- Main block of a pressure reducing valve, clamped in a hydraulic stack. Datum: block centre, x lengthwise, z up.
- Faces at z = ±20, with the ports and bolts of ISO 4401-03 and no locating pin. Ports (x, y): P (0, -10.4), T (0, 10.4), A (-8.8, 0), B (8.7, 0). M5 bolts at (-21.5, ±15.5) and (19, ±16.25). Port rings 8.8 × 1.9 seal the lower face. P is fed from below and leaves, reduced, by the upper face.
- An 8 mm spool slides on the x axis. At rest its waist spans x = -4.5 to 5.6 and its spill groove -13.9 to -10.9; an 11 mm collar faces inward at x = 18, and a 2.5 mm cross hole at x = 10 takes in the reduced pressure. Moving toward -x, it must shut P after 1.1 mm, spill to T after 1.6 and stop at 2.5.
- Screwed ends, M18x1.5: shoulders at x = ±31.5, noses 14.5 long, rings 15.8 × 2.4 on 15.8 necks.
- Nameplate studs, 2 × 3 mm, at x = ±22, z = 6 on the -y side.
- P, A, B and the +x end chamber 315 bar; T and the -x end chamber 160 bar; 30 l/min. Width 55 at most.
- 5,000 a year. Our foundry cannot core oil ways.

The spool fixes the edges: the gallery starts at x = 4.5 and the chamber floors lie at ±15.5, so the left floor is the spill edge and the right one stops the collar.

Grey iron, sand cast, suits the volume and hones well. The ends have 1° of draft from the middle plane, so spot faces square up the shoulders. Every oil way is machined.

A and B lie over the bore, so each goes round it through two slanted 5.5 mm drillings, 3.2 mm clear of the 11 mm gallery at B. T runs straight through, 3.1 mm from the bore. A 4 mm drilling drains the left chamber to T's lower mouth.

At 315 bar the right end sees 31.5 × 299 mm² = 9.4 kN. Over 10 mm of M18 thread that is about 17 N/mm² of mean shear; tightening to 45 Nm gives about 22. Ring recesses 1.5 deep squeeze the 1.9 cord by 21%. The stud holes stop 3.6 mm deep, 1.2 mm short of a bolt hole.

The part in FreeCAD (millimetres):

```python
"""Body."""

import math

import FreeCAD as App
import Part
from FreeCAD import Vector

LENGTH, WIDTH, HEIGHT, CORNER, BEVEL = 65, 46, 40, 2, 0.6
END_DRAFT = WIDTH / 2 * math.tan(math.radians(1))  # 1 degree on the cast ends, from the parting at y = 0
FACE = HEIGHT / 2
BOLTS = [(-21.5, 15.5), (19, 16.25), (19, -16.25), (-21.5, -15.5)]
PORTS = {"P": (0, -10.4), "T": (0, 10.4), "A": (-8.8, 0), "B": (8.7, 0)}
BOLT_D, PORT_D = 5.5, 7
PORT_DEPTH, POINT = 2, 118  # the ports' mouths, ending in the drill's point
RECESS_D = 12.4
RECESS_DEPTH = 1.5
SHOULDER, SPOT_D = 31.5, 31
RING_BORE = 19.5
NECK = 3.5
LEAD_D, LEAD_L = 21, 1.5  # the lead-in opens wider than the ring
END_THREAD = 18
FLOOR, END_RELIEF_D, END_RELIEF_W = 15.5, 18.3, 2.5  # chambers at the ends of the bore; the left floor is the relief edge
BORE, GALLERY_D, GALLERY = 8, 11, (4.5, 12.5)  # outlet gallery, from the metering edge
WAY_D, WAY_DEPTH, INLET_AIM, OUTLET_AIM = 5.5, 22, (-2, 0, 0), (12, -1, 0)  # slanted drillings of P
BYPASS, BYPASS_DEPTH = {"A": (-10.5, -14, 0), "B": (10, 14, 0)}, 26.5  # the drillings of A and B meet beside the bore
TANK_D = 6.5  # T runs straight through
DRAIN_D, DRAIN_DEPTH, DRAIN_AIM = 4, 23, (-17, 7.5, -4.5)  # from the lower mouth of T to the spring chamber
PLATE_Z = 6
STUD_X = (-22, 22)
STUD_D = 2
STUD_DEPTH = 3.6
CAVITY_MOUTH = [(SPOT_D, SHOULDER), (LEAD_D, SHOULDER), (RING_BORE, SHOULDER - LEAD_L), (RING_BORE, SHOULDER - NECK), (END_THREAD, SHOULDER - NECK)]
CAVITY_LINE = [(SPOT_D, LENGTH), *CAVITY_MOUTH, (END_THREAD, FLOOR + END_RELIEF_W), (END_RELIEF_D, FLOOR + END_RELIEF_W), (END_RELIEF_D, FLOOR)]
# lay a piece's z along +x or -x
TO_RIGHT = App.Placement(Vector(0, 0, 0), App.Rotation(Vector(0, 1, 0), 90))
TO_LEFT = App.Placement(Vector(0, 0, 0), App.Rotation(Vector(0, 1, 0), -90))


def turned(outline):
    """An outline revolved about Z, solid to the axis."""
    points = [Vector(0, 0, outline[0][1])]
    points += [Vector(d / 2, 0, z) for d, z in outline]
    points += [Vector(0, 0, outline[-1][1]), points[0]]
    face = Part.Face(Part.makePolygon(points))
    return face.revolve(Vector(0, 0, 0), Vector(0, 0, 1), 360)


def point_length(d):
    return d / 2 / math.tan(math.radians(POINT / 2))


def drilled(at, along, d, depth):
    """What a twist drill takes out, depth to its tip."""
    point = point_length(d)
    shank = Part.makeCylinder(d / 2, d + depth - point, at - along * d, along)
    tip = Part.makeCone(d / 2, 0, point, at + along * (depth - point), along)
    return shank.fuse(tip)


def slants():
    """The seven slanted oil ways, as (mouth, direction, diameter, depth)."""
    ways = [("P", -FACE, INLET_AIM, WAY_D, WAY_DEPTH), ("P", FACE, OUTLET_AIM, WAY_D, WAY_DEPTH)]
    ways += [(port, z, aim, WAY_D, BYPASS_DEPTH) for port, aim in BYPASS.items() for z in (-FACE, FACE)]
    ways += [("T", RECESS_DEPTH - FACE, DRAIN_AIM, DRAIN_D, DRAIN_DEPTH)]
    drillings = []
    for port, z, aim, d, depth in ways:
        mouth = Vector(*PORTS[port], z)
        drillings.append((mouth, (Vector(*aim) - mouth).normalize(), d, depth))
    return drillings


def make_block(length, height):
    """The body's cast outline."""
    side = length / 2 - END_DRAFT
    plan = [(length / 2, 0), (side, WIDTH / 2), (-side, WIDTH / 2), (-length / 2, 0), (-side, -WIDTH / 2), (side, -WIDTH / 2)]
    points = [Vector(x, y, -height / 2) for x, y in plan]
    block = Part.Face(Part.makePolygon(points + points[:1])).extrude(Vector(0, 0, height))
    corners = [e for e in block.Edges if abs(e.CenterOfMass.z) < 1e-3 and abs(e.CenterOfMass.y) > 1]
    return block.makeFillet(CORNER, corners)


body = make_block(LENGTH, HEIGHT)
rims = [e for e in body.Edges if abs(abs(e.CenterOfMass.z) - FACE) < 1e-3]
body = body.makeChamfer(BEVEL, rims)

down = Vector(0, 0, -1)
for x, y in BOLTS:
    body = body.cut(Part.makeCylinder(BOLT_D / 2, HEIGHT, Vector(x, y, FACE), down))
body = body.cut(Part.makeCylinder(TANK_D / 2, HEIGHT, Vector(*PORTS["T"], FACE), down))
for port in PORTS.values():
    body = body.cut(Part.makeCylinder(RECESS_D / 2, RECESS_DEPTH, Vector(*port, -FACE)))
for port in PORTS.values():
    for side in (1, -1):
        body = body.cut(drilled(Vector(*port, side * FACE), Vector(0, 0, -side), PORT_D, PORT_DEPTH + point_length(PORT_D)))

for placement in (TO_RIGHT, TO_LEFT):
    body = body.cut(turned(CAVITY_LINE).transformed(placement.toMatrix()))
body = body.cut(Part.makeCylinder(BORE / 2, LENGTH, Vector(-LENGTH / 2, 0, 0), Vector(1, 0, 0)))
body = body.cut(turned([(GALLERY_D, x) for x in GALLERY]).transformed(TO_RIGHT.toMatrix()))

for way in slants():
    body = body.cut(drilled(*way))
for x in STUD_X:
    body = body.cut(drilled(Vector(x, -WIDTH / 2, PLATE_Z), Vector(0, 1, 0), STUD_D, STUD_DEPTH))

result = body
Part.show(result)
```
